Four leads of a moving camera eye enter the 6 mm bore of a fixed steel spindle: one of 1.3 mm from the camera and three of 1.35 mm from encoders, which arrive from -60°, 60° and 180° round the axis. They must be held at the mouth so that nothing slides or chafes inside, through 5 million large eye movements. The leads have plugs, or the camera, on both ends before this part goes on, and it must come out by hand for service. A slot crosses the spindle's end, with its floor 1.2 mm behind the tip; two lobes of a cap lie in it, rounded to a 1.4 mm radius about points 3.6 mm above and below the axis. The bore is free for 6 mm behind the slot. Build rate: 400 a year.

Since the plugs are already on, the leads cannot be threaded through closed holes. I mould a silicone plug, 3 mm long, with a 0.6 mm slit from each hole to the rim, so it opens and goes on sideways over the leads.

It is 6.2 mm across for the 6 mm bore. That 0.2 of squeeze narrows the slits and grips the leads. Friction and the cap's lobes hold it, and it is soft enough to pull out past them by hand.

The camera's hole is in the centre. The encoder holes sit at radius 1.9, at -30°, 30° and 180°. At ±60° they would come within 0.1 mm of the cap's lobes; at ±30° they clear them by 1 mm. At least 0.5 mm of rubber remains between holes and out to the rim. The section is the same all the way through, so a two-plate mould with plain cores makes it.

The part in OpenSCAD (millimetres):

```openscad
// Grommet. Slit to go on over the four moving leads. Squeezed into the spindle's mouth, behind the lobes, it grips them clear of the metal.

$fn = 96;

SPINDLE_BORE = 6;
ENCODER_LEAD_D = 1.35;
CAMERA_LEAD_D = 1.3;
GROMMET_SQUEEZE = 0.2;
GROMMET_T = 3;
GROMMET_SLIT = 0.6;
ENTRY_R = 1.9;                  // the encoder leads pass between the lobes, round the camera's
ENTRY_ANGLES = [-30, 30, 180];

module lead_slot(r, angle, d) {
    rotate(angle) translate([r, 0]) {
        circle(d = d);
        translate([0, -GROMMET_SLIT / 2]) square([SPINDLE_BORE, GROMMET_SLIT]);
    }
}

module grommet_outline() {
    difference() {
        circle(d = SPINDLE_BORE + GROMMET_SQUEEZE);
        lead_slot(0, 105, CAMERA_LEAD_D);
        for (angle = ENTRY_ANGLES)
            lead_slot(ENTRY_R, angle, ENCODER_LEAD_D);
    }
}

linear_extrude(GROMMET_T) grommet_outline();
```
